Inside a belt grinder's housing, this wall holds the rear ends of two 14 mm guide rods and keeps the belt's grit away from the slide that runs on them. The rods are 102 mm apart, 44 mm above the housing's underside, and have M8 threads in their ends. The housing is 150 mm wide inside, with a 5 mm floor and 5 mm bend radii. Behind the wall's front face by 25 mm, and 147 mm above the underside, lies the lowest centre of a belt loop of 77 mm diameter, which must run free. A depth stop can push backward on the wall at rod height with 450 N. We need 400 a year.

The wall should be as high as the belt allows, to hold back grit. At 112 mm its rear top edge is 38.9 mm from the belt's centre, and the belt needs 38.5 mm. That leaves 0.4 mm in the lowest position, which is too tight for a running belt: a wall welded in 1 mm too far back touches it. So the wall ends 108 mm above the underside; its edge is then 42.5 mm from the belt's centre, and 4 mm stays free.

A flat 8 mm plate of S235, laser-cut, is welded in. If the floor weld alone takes the push, 450 N x 39 mm on a 50 mm wide strip gives about 33 MPa. The lower corners are rounded to 5 mm to sit in the housing's bends. The rods are drawn against the plate by screws through 8.4 mm holes, closer than usual clearance, because these holes also place the rods.

The part in OpenSCAD (millimetres):

```openscad
// Bulkhead.

$fn = 96;

close_8 = 8.4;  // clearance hole that locates
half = 80;
wall = 5;
inside = half - wall;
bulkhead_h = 108;  // leaves the belt 4 in its lowest position
bulkhead_t = 8;
feed_rod_x = 51;
feed_rod_z = 44;
feed_rods = [for (x = [-feed_rod_x, feed_rod_x]) [x, feed_rod_z]];

eps = 0.01;

// Drawn in (x, z), from y = 0 to y = length.
module prism(length) {
    translate([0, length, 0])
        rotate([90, 0, 0])
            linear_extrude(height = length)
                children();
}

module holes(d, depth, places) {
    translate([0, -eps, 0])
        prism(depth + 2 * eps)
            for (place = places)
                translate(place)
                    circle(d = d);
}

// A plate with its two lower corners rounded.
module cross_wall(height, thickness) {
    difference() {
        prism(thickness)
            hull() {
                for (x = [-1, 1])
                    translate([x * (inside - wall), 2 * wall])
                        circle(r = wall);
                translate([-inside, 2 * wall])
                    square([2 * inside, height - 2 * wall]);
            }
        holes(close_8, thickness, feed_rods);
    }
}

cross_wall(bulkhead_h, bulkhead_t);
```
